A control cabinet that rides on a gantry bridge needs its door; twelve a year.

Datum: middle of the cabinet front, at its foot. The front is 600 mm wide, with a 40 mm lip down each side, and 842.5 high between floor and roof, which stand 5 mm proud of the lips. The door closes on the lips.

It carries:
- two weld-on hinges, axis at x = -283, at heights 140 and 700
- a quarter-turn lock with a 22 mm thread and level flats 20 mm apart, at 235, 420
- an emergency stop station at 0, 600, on two M4 screws at -20, 573 and 20, 627, its lead coming through from behind in a hole of up to 15 mm
- an M6 earth stud at -150, 200

People hit the stop button hard. The hall is dry.

The door has to cover a 520 mm opening and hold steady behind a stop button. I use a flat S235 sheet, 2.5 mm thick and 550 mm wide: it overlaps each lip by 15 mm, so the lips back it up and no folding is needed.

In height it must pass between the proud floor and roof. At 840.5 mm it has 1 mm of gap at each end.

The lock's opening is laser-cut and the round holes are drilled. The lock's hole is 22.5 mm across with flats 20.3 mm apart, so the housing can't turn. The M4 screws go into pressed-in nuts, as 2.5 mm is too thin for a sound thread. A 14 mm hole behind the station takes its lead, and a 6 mm hole the earth stud. Hinges are welded on before painting.

The part in CadQuery (millimetres):

```python
"""Cabinet door."""

import cadquery as cq

CLINCH = {4: (5.4, 7.9, 2), 5: (6.4, 8.7, 2), 6: (8.7, 11, 4)}  # self-clinching nuts: hole, body, height
SMALL_PORT = 14
CABINET = (600, 600, 850)
CABINET_T = 2.5
CABINET_FLOOR = (610, 610, 5)
STOP_BOX_SCREWS = [(-20, -27), (20, 27)]
DOOR_W = 550
LOCK_AT = (235, 420)
LOCK = (22, 18)
LOCK_FLATS = 20
DOOR_EARTH = (-150, 200)
STUD_HOLE = 6
STOP_BOX_Z = 600


def shifted(points, x=0, y=0):
    return [(a + x, b + y) for a, b in points]


SHELL_H = CABINET[2] - CABINET_FLOOR[2] - CABINET_T

lock_hole = (
    cq.Workplane("XY")
    .center(*LOCK_AT)
    .circle(LOCK[0] / 2 + 0.25)
    .extrude(CABINET_T)
    .intersect(
        cq.Workplane("XY")
        .center(*LOCK_AT)
        .rect(2 * LOCK[0], LOCK_FLATS + 0.3)
        .extrude(CABINET_T)
    )
)

door = (
    cq.Workplane("XY")
    .box(DOOR_W, SHELL_H - 2, CABINET_T, centered=(True, False, False))
    .translate((0, 1, 0))
    .cut(lock_hole)
    .pushPoints(shifted(STOP_BOX_SCREWS, y=STOP_BOX_Z))
    .circle(CLINCH[4][0] / 2)
    .cutBlind(CABINET_T)
    .pushPoints([DOOR_EARTH])
    .circle(STUD_HOLE / 2)
    .cutBlind(CABINET_T)
    .pushPoints([(0, STOP_BOX_Z)])
    .circle(SMALL_PORT / 2)
    .cutBlind(CABINET_T)
)

result = door
```
